- Pivot pin of household scissors. It holds two 2 mm hardened steel blades face to face with no play, yet lets them turn.
- Datum: the plane where the blades meet, z = 0, front upward.
- Holes in both blades: 4.2 mm.
- Behind the rear blade: a nylon washer 4.3 x 7 x 1, then a steel washer 4.3 x 9 x 0.8, both to be held on.
- In front, a snap-on cap needs a rim 9 mm across from z = 3 to 3.8, with no more than 7 mm diameter beneath it. The same cap goes over the steel washer behind, and leaves room to z = -4.5 over a 6 mm circle.
- Shear between the blades: 900 N at worst. Wedging by the work pulls along the axis, estimated at 320 N.
- Closing force is set pair by pair at assembly.
- Damp, near food; 500,000 a year at low cost.

Setting the closing force pair by pair calls for a tail that can be rolled down gradually, so I use a semi-tubular rivet. It is cold headed from brass C260, which is ductile enough to roll, has no added lead and runs well against hardened steel.

The shank is 4.05 mm, plain, and solid through both blades: 900 N over 12.9 mm² is 70 MPa, about a third of what the brass shears at. The 2.7 mm hollow starts only at the steel washer. Its wall there has 7.2 mm², so 320 N gives 45 MPa. Rolled, the tail spreads to 5.7 mm and stands 0.55 mm high, which fits under the cap.

The head has a 7 mm collar, 1 mm high, under the 9 mm rim. This copies the washers behind, so the same cap fits both ends. At 2.2 times the shank, the head can be formed in two blows.

The model, in CadQuery:

```python
"""Rivet."""

import cadquery as cq

BLADE_T = 2
PIVOT_HOLE_D = 4.2
SHANK_D = PIVOT_HOLE_D - 0.15
RIM_D = 9
RIM_T = 0.8
SLIP_D, SLIP_T = 7, 1  # the nylon washer, and the like collar under the head, leave room for the caps' lugs
RIM_Z = BLADE_T + SLIP_T
HOLLOW_D, FLARE_D, FLARE_H = 2.7, 5.7, 0.55


def rounded(corners):
    """A flat outline from its square corners and their radii; the first and last stay sharp."""
    points = [cq.Vector(x, z, 0) for x, z, _ in corners]
    outline = cq.Workplane("XZ").moveTo(points[0].x, points[0].y)
    for before, corner, after, (_, _, radius) in zip(points, points[1:], points[2:], corners[1:]):
        start = corner + (before - corner).normalized() * radius
        outline = outline.lineTo(start.x, start.y)
        if radius:
            end = corner + (after - corner).normalized() * radius
            outline = outline.tangentArcPoint((end.x, end.y), relative=False)
    return outline.lineTo(points[-1].x, points[-1].y).close()


def rivet_section(tail):
    """Half section, from the floor of the hollow round the given tail to the top of the head."""
    shank, collar, rim, top = SHANK_D / 2, SLIP_D / 2, RIM_D / 2, RIM_Z + RIM_T
    return [(0, -RIM_Z, 0), (HOLLOW_D / 2, -RIM_Z, 0.3), *tail, (shank, BLADE_T, 0.1),
            (collar, BLADE_T, 0.2), (collar, RIM_Z, 0.2), (rim, RIM_Z, 0), (rim, top, 0.3), (0, top, 0)]


grip = -RIM_Z - RIM_T
flare = [(HOLLOW_D / 2, grip - FLARE_H, 0.8), (FLARE_D / 2, grip - FLARE_H, 0.4), (FLARE_D / 2, grip, 0), (SHANK_D / 2, grip, 0.1)]

result = rounded(rivet_section(flare)).revolve(360, (0, 0, 0), (0, 1, 0))
```
